A toy radar dish turns on an upright 2 mm steel mast, driven by a level shaft that ends just short of it. This gear sits on the mast and takes the drive at 3:1. Datum: the mast's axis, at the height of the pitch plane.

- Driving pinion: nylon, ten teeth, module 0.5, 20 degrees, 6 mm across its tips. Its axis points at the mast, 2.5 mm below the datum. Its teeth run from 2.5 to 12.5 mm out.
- The pinion floats 0.3 mm endways each way, and the mast may lift 0.25 mm. The teeth must stay in mesh.
- Load: normally under 1 N mm. If the dish is held, about 30 N mm before it slips.
- Above, the mast is free for 9.9 mm. At the side, stay within 14 mm.
- Up to 83 rpm, dry.
- 50,000 a year, pressed on in a jig.

Thirty teeth on the underside of a disc take the drive round the corner, and the pinion can slide along them without upsetting the mesh.

The pitch radius is 7.5 mm, so the toothed rim runs from 6.9 to 8 mm. It stays narrow because the gaps are cut parallel and the teeth thin toward the centre. At about 6.1 mm their tips would come to an edge.

The teeth reach 0.4 mm below the pitch plane and the gaps 0.75 mm above it. That clears the pinion's tips by 0.25 mm and overlaps them by 0.9 mm, of which a lifted mast leaves 0.65.

A 1.5 mm disc joins the rim to a 4.5 mm hub, which starts 0.4 mm above the pinion. Moulded in acetal, its crush ribs hold about 60 N mm by estimate, twice the slipping load.

CAD program (FreeCAD, mm):

```python
"""Crown gear. z = 0 is the pitch plane; the teeth point down."""

import math
import FreeCAD as App
import Part
from FreeCAD import Vector

BORE_D = 2.05
CRUSH_RIBS, CRUSH_RIB_W, CRUSH_BORE_D = 3, 0.35, 1.9
LEAD_IN = 0.3
DRAFT, ROOT_R = 1, 0.4
LEAN = math.tan(math.radians(DRAFT))
MODULE, PRESSURE, TOOTH_ROOT_R = 0.5, 20, 0.15
CROWN_TEETH, CROWN_D, CROWN_RIM, CROWN_BACKLASH = 30, 16, 1.1, 0.2
CROWN_TIP, CROWN_ROOT = 0.4, 0.75  # below and above the pitch plane
CROWN_TOP, CROWN_DISC = 3, 1.5  # the disc's thickness
CROWN_HUB_D, CROWN_HUB = 4.5, (0.9, 4)

O, X, Y, Z = Vector(0, 0, 0), Vector(1, 0, 0), Vector(0, 1, 0), Vector(0, 0, 1)


def rounded(corners, across):
    """An upright polygon, its first coordinate along across and its second along z; a third number rounds that corner."""
    points = [across * c[0] + Z * c[1] for c in corners]
    bends = []
    for i, (x, z, *radius) in enumerate(corners):
        point = points[i]
        if radius:
            r = radius[0]
            back = (points[i - 1] - point).normalize()
            ahead = (points[(i + 1) % len(points)] - point).normalize()
            angle = back.getAngle(ahead) / 2
            start = point + back * (r / math.tan(angle))
            middle = point + (back + ahead).normalize() * (r / math.sin(angle) - r)
            end = point + ahead * (r / math.tan(angle))
            bends.append((start, middle, end))
        else:
            bends.append((point,))
    edges = []
    for i, bend in enumerate(bends):
        if len(bend) == 3:
            edges.append(Part.Arc(*bend).toShape())
        edges.append(Part.LineSegment(bend[-1], bends[(i + 1) % len(bends)][0]).toShape())
    return Part.Face(Part.Wire(edges))


def mirrored(half):
    """The corners of a left-right symmetric outline from those of its right half."""
    return [*half, *[(-x, *rest) for x, *rest in reversed(half)]]


def bore(bottom, top):
    """The room for a 2 mm shaft, with lead-ins at its open ends."""
    r = BORE_D / 2
    start, end = bottom + LEAD_IN, top - LEAD_IN
    room = rounded([(0, bottom), (r + LEAD_IN, bottom), (r, start), (r, end), (r + LEAD_IN, top), (0, top)], X).revolve(O, Z, 360)
    rib = Part.makeBox(r, CRUSH_RIB_W, end - start, Vector(r / 2, -CRUSH_RIB_W / 2, start))
    rib = rib.cut(Part.makeCylinder(CRUSH_BORE_D / 2, end - start, Vector(0, 0, start)))
    return room.cut([rib.rotated(O, Z, 90 + i * 360 / CRUSH_RIBS) for i in range(CRUSH_RIBS)])


outer, inner, under = CROWN_D / 2, CROWN_D / 2 - CROWN_RIM, CROWN_TOP - CROWN_DISC
half, slope = (math.pi * MODULE / 2 + CROWN_BACKLASH) / 2, math.tan(math.radians(PRESSURE))

gap = rounded(mirrored([(half + CROWN_TIP * slope, -CROWN_TIP), (half - CROWN_ROOT * slope, CROWN_ROOT, TOOTH_ROOT_R)]), Y)
gap = gap.translated(Vector(inner - 0.5, 0, 0)).extrude(Vector(CROWN_RIM + 1, 0, 0))

crown = rounded([(0, CROWN_HUB[0]), (CROWN_HUB_D / 2, CROWN_HUB[0]), (CROWN_HUB_D / 2, under, ROOT_R), (inner - LEAN * under, under, ROOT_R), (inner, -CROWN_TIP), (outer, -CROWN_TIP),
                 (outer - LEAN * CROWN_TOP, CROWN_TOP, 0.4), (CROWN_HUB_D / 2, CROWN_TOP, ROOT_R), (CROWN_HUB_D / 2, CROWN_HUB[1]), (0, CROWN_HUB[1])], X)
crown = crown.revolve(O, Z, 360)
crown = crown.cut([gap.rotated(O, Z, i * 360 / CROWN_TEETH) for i in range(CROWN_TEETH)])
crown = crown.cut(bore(*CROWN_HUB))

result = crown
Part.show(result)
```
